- This part closes the left of a 6.2 kg electronics case and comes off for service with the top cover in place.
- Datum: x from the centreline (left is negative), y back from the case's front, z up from the bench.
- End flanges, outer face x = -96.8: M3 threads at (y, z) = (10, 43), (26, 97.5), (392, 97.5), (392, 27). The front flange reaches y = 17 below z = 89.
- A rail on the same face, from z = 84 up: M3 threads at (148, 97.5) and (270, 97.5).
- Floor: underside z = 14, edge x = -94.4, M3 thread at x = -87, y = 344.
- A 22 mm rubber foot at x = -68, y = 344 pushes the floor up with 30 N when the case rocks on two feet.
- The cover's edge is at z = 104.5.
- Rack cut-out, feet off: x = -101.5, z = 10.3.
- 4.5 l/s of air enters here at 1.2 m/s or less, bound for a rear fan.
- IP20, 0 to 40 °C. Yearly need: 1,500.

A flat wall with one fold does this job: 1.2 mm steel, laser-cut, bent once and powder coated.

- **Lip:** the bottom edge turns 9 mm inward under the floor and closes that joint.
- **Tab:** beside the rear foot the lip widens to 17 mm over a length of 60 mm. The floor's thread lies 11 mm in from the outer face, so a 9 mm lip would miss it. The screw there passes the foot's 30 N from the thin floor into the upright wall. The tab stops 2 mm short of the foot.
- **Top edge:** it ends at z = 104.2, 0.3 mm below the cover, so the panel pulls straight out sideways.
- **Air:** 66 slots of 20 x 3.2 mm give 66 x 61.8 = 4,080 mm², or 1.1 m/s at 4.5 l/s. The three rows start behind the front flange and end at z = 83, just under the rail, which would block a higher row.
- **Holes:** 4 mm for M3 screws, because the threads lie on several folded pieces.

CAD program (CadQuery, mm):

```python
"""Left side."""

import cadquery as cq

T, R = 1.2, 1.2  # sheet, inside bend radius
HALF = 98
LENGTH = 403
FLOOR = 14
SIDE_TOP = 104.2
LIP = 9
LOOSE3 = 4
SCREW_Y = [26 + 122 * i for i in range(4)]
SIDE_Z = 97.5
RAIL_SCREWS = [(y, SIDE_Z) for y in SCREW_Y[1:3]]
FLANGE_SCREWS = [(10, 43), (SCREW_Y[0], SIDE_Z), (SCREW_Y[3], SIDE_Z), (SCREW_Y[3], 27)]
SLOT_L, SLOT_W, SLOT_PITCH, SLOT_ROW = 20, 3.2, 7, 22
SIDE_VENTS = [(23.5 + SLOT_PITCH * i, 29 + SLOT_ROW * j) for j in range(3) for i in range(22)]
FOOT_Y = (18, 344)
TIE_X, TIE_Y, TIE_L, TIE_REACH = 87, FOOT_Y[1], 60, 17  # a tab of each side holds the floor down by the rear foot

s = -1
x, z = s * (HALF - T / 2), FLOOR - T / 2

# bent sheet: the side with its lip under the floor
panel = (
    cq.Workplane("XZ")
    .polyline([
        (s * HALF, SIDE_TOP),
        (s * HALF, FLOOR - T),
        (s * (HALF - LIP), FLOOR - T),
        (s * (HALF - LIP), FLOOR),
        (s * (HALF - T), FLOOR),
        (s * (HALF - T), SIDE_TOP),
    ])
    .close()
    .extrude(-LENGTH)
)
panel = panel.edges("|Y and <X and <Z").fillet(R + T)
panel = panel.edges(
    cq.selectors.NearestToPointSelector((s * (HALF - T), LENGTH / 2, FLOOR))
).fillet(R)

tab = cq.Workplane("XY").box(TIE_REACH - LIP, TIE_L, T).translate(
    (s * (HALF - (LIP + TIE_REACH) / 2), TIE_Y, z)
)
panel = panel.union(tab)

side = cq.Workplane("YZ", origin=(x, 0, 0))
vents = side.pushPoints(SIDE_VENTS).slot2D(SLOT_L, SLOT_W, 90).extrude(T, both=True)
screws = side.pushPoints(FLANGE_SCREWS + RAIL_SCREWS).circle(LOOSE3 / 2).extrude(T, both=True)
tie = cq.Workplane("XY", origin=(s * TIE_X, TIE_Y, z)).circle(LOOSE3 / 2).extrude(T, both=True)

result = panel.cut(vents).cut(screws).cut(tie)
```
